Two servo drivers and a circuit board need a carrier under a robot's deck, sprung against vibration.

Coordinates: x forward from the robot's middle, y across, z = 0 at the carrier's top face.
- Four rubber mounts hang from the deck, with M4 studs at (60, ±75) and (222, ±95). The deck's underside is at z = 15.
- The drivers, 290 g each, hang below. Their M3 screws sit at (104, ±6) and (104, ±120).
- The board hangs below on M3 posts at (153, ±70) and (223, ±70).

A swinging motor needs the space up to x = 45, cables run down beyond x = 239, and the side frames stand at y = ±135. Units are exchanged from below, with no access to the top. The drivers give off heat. Slopes reach 60°. We need 100 a year.

A flat sheet would do for the load of about 1 kg, but would flutter on its mounts. I bend a lip up along each side. With 12 mm lips, 2 mm sheet is some 17 times as stiff lengthwise as flat, and the lips still stay 3 mm below the deck.

The material is 5052-H32: it bends without cracking, and spreads the drivers' heat. The tray is 180 mm long, from x = 52 to 232, and 256 mm wide over the lips.

Nobody can hold a nut on top, so the eight M3 points get clinch nuts in 4.2 mm holes. The outer ones at y = ±120 lie only 2 mm from the bend and would be pulled out of round. They are therefore drilled after bending. Four 4.5 mm holes take the mounts' studs.

CAD program (build123d, mm):

```python
"""Front tray."""

from dataclasses import dataclass
from build123d import *

PANEL_T = 2
TRAY_X = (52, 232)
TRAY_W = 256
TRAY_LIP = 12
MOUNTS = [(x, side * y) for x, y in ((60, 75), (222, 95)) for side in (-1, 1)]
DRIVER, DRIVER_AT = (72, 104, 30), [(104, -63), (104, 63)]
POWER_BOARD, POWER_BOARD_X, BOARD_MARGIN = (80, 150), 188, 5
PITCH = {2: 0.4, 3: 0.5, 4: 0.7, 5: 0.8, 6: 1, 8: 1.25, 10: 1.5, 25: 1.5}
CLEAR = {2: 2.4, 3: 3.4, 4: 4.5, 5: 5.5, 6: 6.6, 8: 9, 10: 11}
CLINCH_HOLE = 4.2
CUT = Mode.SUBTRACT


@dataclass
class Holes:
    """Like holes in one face, whose z points out of the metal. kind: drill, tap, ream, bore (to size, with a flat floor), sink (a counterbore), or mouth (only the lead-in)."""

    kind: str
    d: float
    face: Plane
    points: list
    depth: float
    through: bool = False
    mouth: float = 0  # diameter of a countersink or lead-in, 90 degrees
    fine: float = 0  # pitch of a fine thread

    def pitch(self):
        return self.fine or PITCH[self.d]

    def pilot(self):
        """Diameter and depth of a tapped hole's core."""
        return round(self.d - self.pitch() + 0.01, 1), self.depth + 2 * self.pitch()

    def seats(self, lift=0.0):
        """Where the screws or pins of these holes stand."""
        return [self.face.location * Pos(x, y, lift) for x, y in self.points]


def top(z):
    """A face that looks up; points are x, y."""
    return Plane.XY.offset(z)


def grid(w, h, at=(0, 0)):
    return [(at[0] + i * w / 2, at[1] + j * h / 2) for i in (-1, 1) for j in (-1, 1)]


def clear(m, face, points, depth):
    return Holes("drill", CLEAR[m], face, points, depth, True)


def drill(holes):
    for h in holes:
        with Locations(*h.seats()):
            Cylinder(h.d / 2, h.depth, align=(Align.CENTER, Align.CENTER, Align.MAX), mode=CUT)
            if h.kind == "tap" and not h.through:
                Cylinder(h.pilot()[0] / 2, h.pilot()[1], align=(Align.CENTER, Align.CENTER, Align.MAX), mode=CUT)
            if h.mouth:
                Cone(h.d / 2, h.mouth / 2, (h.mouth - h.d) / 2, align=(Align.CENTER, Align.CENTER, Align.MAX), mode=CUT)


def folded(plane, points, radii, t, width):
    """Sheet of thickness t, bent at each inner point of a line that is the left-hand face; radii are inside ones."""
    n = [Vector(p[1] - q[1], q[0] - p[0]).normalized() for p, q in zip(points, points[1:])]
    shifts = [n[0], *((a + b) / (1 + a.dot(b)) for a, b in zip(n, n[1:])), n[-1]]
    other = [(p[0] - t * s.X, p[1] - t * s.Y) for p, s in zip(points, shifts)]
    with BuildSketch(plane, mode=Mode.PRIVATE) as section:
        Polygon(*other, *points[::-1], align=None)
        for k, r in enumerate(radii, 1):
            hollow, crown = (points[k], other[k]) if n[k - 1].cross(n[k]).Z > 0 else (other[k], points[k])
            fillet(section.vertices().sort_by_distance(hollow)[0], r)
            fillet(section.vertices().sort_by_distance(crown)[0], r + t)
    extrude(section.sketch, width / 2, both=True)


def ears(size, at=(0, 0)):
    """The two fixing holes of a cased unit, one at each end."""
    return [(at[0], at[1] + side * (size[1] / 2 + 5)) for side in (-1, 1)]


TRAY_LINE = [(PANEL_T - TRAY_W / 2, TRAY_LIP), (PANEL_T - TRAY_W / 2, 0), (TRAY_W / 2 - PANEL_T, 0), (TRAY_W / 2 - PANEL_T, TRAY_LIP)]
POWER_BOARD_SCREWS = grid(POWER_BOARD[0] - 2 * BOARD_MARGIN, POWER_BOARD[1] - 2 * BOARD_MARGIN)
DRIVER_SCREWS = [p for at in DRIVER_AT for p in ears(DRIVER, at)]
FRONT_TRAY_HOLES = [clear(4, top(0), MOUNTS, PANEL_T),
                    Holes("drill", CLINCH_HOLE, top(0), DRIVER_SCREWS + [(POWER_BOARD_X + x, y) for x, y in POWER_BOARD_SCREWS], PANEL_T, True)]
holes = FRONT_TRAY_HOLES
side = 1
holes = holes

with BuildPart() as sheet:
    folded(Plane.YZ.offset(side * sum(TRAY_X) / 2), TRAY_LINE, [PANEL_T] * 2, PANEL_T, TRAY_X[1] - TRAY_X[0])
    drill(holes)

result = sheet.part
```
